The base is the floor of a small motor-driven slide. It is bolted flat to a machine and carries a guide rail and two upright plates. Positions are from the middle of its rear edge, on the top face: x across, y forward.

- Motor plate: 42 mm wide, on y = 0 to 15. M4 threads at x = ±8 and 3 mm dowels at x = ±16, all at y = 7.5.
- End plate: 42 mm wide, on y = 154 to 164. M4 threads at x = ±12 and 3 mm dowels at x = ±18, all at y = 159.
- Rail: 15 mm wide, centred on x = 0, from y = 15.5 to 163.5. M3 screws at y = 29.5, 69.5, 109.5 and 149.5. Its side must come within 0.02 mm of its place to the dowels, without gauges.
- Guide block: runs 4 mm above the base.
- Machine: M3 screws from above at x = ±16, y = 22, 62, 102 and 142, heads flush; nothing proud below.
- Loads: 355 N down on the rail; 375 N along y on the motor plate, 27 mm up.
- Mass: 200 g at most.
- 3,000 a year, indoors.

The rail has to find its place by itself, so the top carries a raised edge, 2 mm wide and 1.5 high, along x = 7.5. It is cut in one set-up with the dowel holes, and stays 2.5 mm below the guide block.

The base is milled from 6061-T6 and anodised. In steel the same plate would weigh about 400 g, twice the limit.

It is 8 mm thick. The plates are screwed on from below, and their M4 heads, 4 mm high, sink into counterbores 4.5 deep, which leaves 3.5 mm under each head. The thrust tips the motor plate about its foot, so those two screws, 7.2 mm from the chamfered edge, share 375 x 27 / 7.2 = 1,400 N.

The dowel holes are reamed to 2.98 mm for a press fit. Their lowest 3.5 mm is opened to 3.1, which leads a dowel in from below. The machine's screws have 3.5 mm holes with counterbores 6 mm across and 3 deep.

The model, in CadQuery:

```python
"""Base. z = 0 is its underside; the top face, where the brief has its datum, is at z = 8."""

import cadquery as cq

WIDTH = 42
LENGTH = 164
EDGE = 0.3
M25, M3, M4 = 2.5, 3, 4
CLEAR = {M25: 2.8, M3: 3.4, M4: 4.5}
SINK = {M25: 5.2, M3: 6, M4: 7.5}
BASE_T = 8
MOUNT_D, MOUNT_SINK = 3.5, 3
MOUNT_ACROSS, MOUNT_PITCH, MOUNT_COUNT = 32, 40, 4
FOOT_SINK = 4.5
MOTOR_FEET, END_FEET = 16, 24
DATUM_W, DATUM_H, DATUM_SHORT = 2, 1.5, 1  # the rail lies against this edge, which is cut in one set-up with the dowel holes
MOTOR_DOWELS = 32
END_DOWELS = 36
DOWEL_PRESS = 2.98
DOWEL_GUIDE_D, DOWEL_GUIDE = 3.1, 3.5  # leads a dowel in from below
PLATE_T = 15
END_T = 10
RAIL_W = 15
RAIL_PITCH = 40
RAIL_HOLES = 4
END_Y = LENGTH - END_T
RAIL_Y = (PLATE_T + LENGTH) / 2
DATUM_FROM, DATUM_TO = PLATE_T + DATUM_SHORT, END_Y - DATUM_SHORT


def pair(span, y):
    return [(-span / 2, y), (span / 2, y)]


def grid(across, along, y=0, rows=2):
    return [at for row in range(rows) for at in pair(across, y + along * (row - (rows - 1) / 2))]


MOUNT_AT = grid(MOUNT_ACROSS, MOUNT_PITCH, LENGTH / 2, MOUNT_COUNT)
RAIL_AT = [(0, RAIL_Y + RAIL_PITCH * (k - (RAIL_HOLES - 1) / 2)) for k in range(RAIL_HOLES)]
FEET_AT = pair(MOTOR_FEET, PLATE_T / 2) + pair(END_FEET, END_Y + END_T / 2)
DOWEL_AT = pair(MOTOR_DOWELS, PLATE_T / 2) + pair(END_DOWELS, END_Y + END_T / 2)

# for the reference side of an MGN15 rail
datum = (
    cq.Workplane("XY", origin=(RAIL_W / 2, DATUM_FROM, BASE_T))
    .box(DATUM_W, DATUM_TO - DATUM_FROM, DATUM_H, centered=False)
    .faces(">Z")
    .edges()
    .chamfer(EDGE)
)

base = (
    cq.Workplane("XY")
    .box(WIDTH, LENGTH, BASE_T, centered=(True, False, False))
    .edges("#Z")
    .chamfer(EDGE)
    .union(datum)
)

base = (
    base.copyWorkplane(cq.Workplane("XY", origin=(0, 0, BASE_T)))
    .pushPoints(MOUNT_AT)
    .cboreHole(MOUNT_D, SINK[M3], MOUNT_SINK)
    .pushPoints(RAIL_AT)
    .hole(M3)
    .pushPoints(DOWEL_AT)
    .hole(DOWEL_PRESS)
    .pushPoints(FEET_AT)
    .hole(CLEAR[M4])
)

base = (
    base.copyWorkplane(cq.Workplane("XY"))
    .pushPoints(FEET_AT)
    .circle(SINK[M4] / 2)
    .cutBlind(FOOT_SINK)
    .pushPoints(DOWEL_AT)
    .circle(DOWEL_GUIDE_D / 2)
    .cutBlind(DOWEL_GUIDE)
)

result = base
```
